- Seals a three-wire lead where it leaves a waterproof servo, and takes a tug on it.
- Datum: the servo's bottom face (z 0) and its centre (x 0), mm.
- The lead is a ribbon of three 1.4 wires at 1.45 pitch with 0.6 webs, centred on z -0.75. It runs straight from x 7.4 outward; inside that it bends up to the board.
- It lies in an aluminium duct 5.3 wide, floor at z -1.8, with a round bay of 5.9 diameter at x 8.4. Above z 0 the duct ends in a wall at x 12.6; below, it opens through a boss that ends at x 11.8.
- The duct's sides and end wall reach up to z 0.7 only, the floor of a wider tray. The circuit board lies over the sleeve at z 2.3; between the two the sleeve's sides stand free.
- Water, dust and vibration; 1,500 a year.

A seal on all sides needs rubber that is larger than its space. Silicone is soft enough to follow the duct and the ribbon, and is compression moulded. The mould opens along the lead, so pins can form the way through.

The sleeve is 0.15 mm oversize at each side of the duct and at the end wall, 0.17 mm at the floor and 0.35 mm at the board. The hole has the ribbon's own section, three rounds joined by webs, so no gap is left between the wires. Silicone adhesive bonds the lead in.

A round bulge of 6.2 mm sits in the bay. Together with the end wall it holds the sleeve when the lead is pulled. The sleeve starts at x 7.4, where the wires begin to bend. At the outer end a lip stands 0.2 mm out of the boss and keeps the wires off the metal's edge.

The part in build123d (millimetres):

```python
"""Grommet. A sleeve, shut all round the lead and bonded to it. The duct's sides, its end wall and the board squeeze it; the bay and the end wall take a tug."""

from build123d import *

LENGTH = 41
WIDTH = 20
BOARD_Z = 2.3
BOSS_TO = 11.8
BOSS_H = 2.2
DUCT_FROM, DUCT_TO, DUCT_W, DUCT_DEPTH, DUCT_R = 2.9, 12.6, 5.3, 1.8, 0.8
GROMMET_FROM, GROMMET_X, GROMMET_D, GROMMET_LIP = 7.4, 8.4, 5.9, 0.2
GROMMET_GRIP, GROMMET_BED, GROMMET_SQUEEZE = 0.3, 0.17, 0.35  # its oversize across and along the duct, at the duct's floor and at the board
WIRE_D = 1.4
WIRE_PITCH = 1.45
WIRE_WEB = 0.6
WIRE_Z = -0.75


def level(z):
    return Plane.XY.offset(z)


bottom = -DUCT_DEPTH - GROMMET_BED
with BuildPart() as grommet:
    with BuildSketch(level(bottom)):
        with Locations(((DUCT_FROM + DUCT_TO) / 2, 0)):
            RectangleRounded(DUCT_TO - DUCT_FROM + GROMMET_GRIP, DUCT_W + GROMMET_GRIP, DUCT_R)
        with Locations((GROMMET_X, 0)):
            Circle((GROMMET_D + GROMMET_GRIP) / 2)
        with Locations((GROMMET_FROM, 0)):
            Rectangle(WIDTH, WIDTH, align=(Align.MAX, Align.CENTER), mode=Mode.SUBTRACT)
    extrude(amount=BOARD_Z + GROMMET_SQUEEZE - bottom)
    # The way through has the ribbon's own section
    with BuildSketch(Plane.YZ):
        with Locations((0, WIRE_Z)):
            Rectangle(2 * WIRE_PITCH, WIRE_WEB)
            with GridLocations(WIRE_PITCH, 0, 3, 1):
                Circle(WIRE_D / 2)
    extrude(amount=LENGTH, mode=Mode.SUBTRACT)
    # Its lip stands out of the boss, and keeps the wires off the metal's edge
    with Locations((BOSS_TO + GROMMET_LIP, 0, 0)):
        Box(WIDTH, WIDTH, BOSS_H, align=(Align.MIN, Align.CENTER, Align.MAX), mode=Mode.SUBTRACT)

result = grommet.part
```
